- Two of these rings hold the load in the screw brake of a 3.2 t hand hoist, one on each side of a ratchet wheel.
- Datum: the hub's flange face, 65 mm across. From it rises a boss of 39.8 mm diameter, cylindrical for 11.5 mm, which centres the rings.
- Stack from the datum: ring, ratchet wheel 5.6 mm thick, ring, brake nut. The nut's face is flat from 41 to 65 mm diameter.
- The nut backs off 1.3 mm from new rings to free the brake; both rings must stay centred. It can follow 2.2 mm of wear in all. Its outer stop stays put, so it backs off further from worn rings, by as much as they have lost.
- At the rated load the shaft torque is 126 N m. With a friction coefficient of 0.4 the clamp is 8.8 kN; below 0.13 the brake slips. Four times the load must be held once.
- The faces rub under load during lowering.
- Kept dry under a cover, -30 to +45 °C.
- 12,000 a year.

The ring needs steady friction well above 0.13 and must stand the heat of lowering. I use a fibre-filled phenolic lining: it is a thermoset, so it does not melt when it rubs. It is hot pressed, then turned all over, because the clamp spreads evenly only on parallel faces.

The outside is 65 mm, the full width of the flange. The 40.4 mm bore leaves 0.3 mm all round the boss. The smallest contact, against the nut, is 1,998 mm², so 8.8 kN gives 4.4 MPa.

At 3.6 mm thick, each ring can lose 0.8 mm before it is changed at 2.8 mm, which takes 1.6 mm of the nut's 2.2 mm. The outer ring starts 3.6 + 5.6 = 9.2 mm from the flange, or 10.5 mm with the brake open, still on the boss. A 5 mm ring would start at 11.9 mm and drop off its cylindrical part. Wear sets the same limit: the open nut always stands 3.6 + 5.6 + 3.6 + 1.3 = 14.1 mm from the flange, so a ring worn to 2.8 mm can start at 11.3 mm, still on the cylinder, but one worn to 2.5 mm at 11.6 mm, just off it.

CAD program (FreeCAD, mm):

```python
"""Friction disc."""

import FreeCAD as App
import Part
from FreeCAD import Vector

DISC_D, DISC_BORE, DISC_T = 65, 40.4, 3.6

disc = Part.makeCylinder(DISC_D / 2, DISC_T)
bore = Part.makeCylinder(DISC_BORE / 2, DISC_T)

result = disc.cut(bore)
Part.show(result)
```
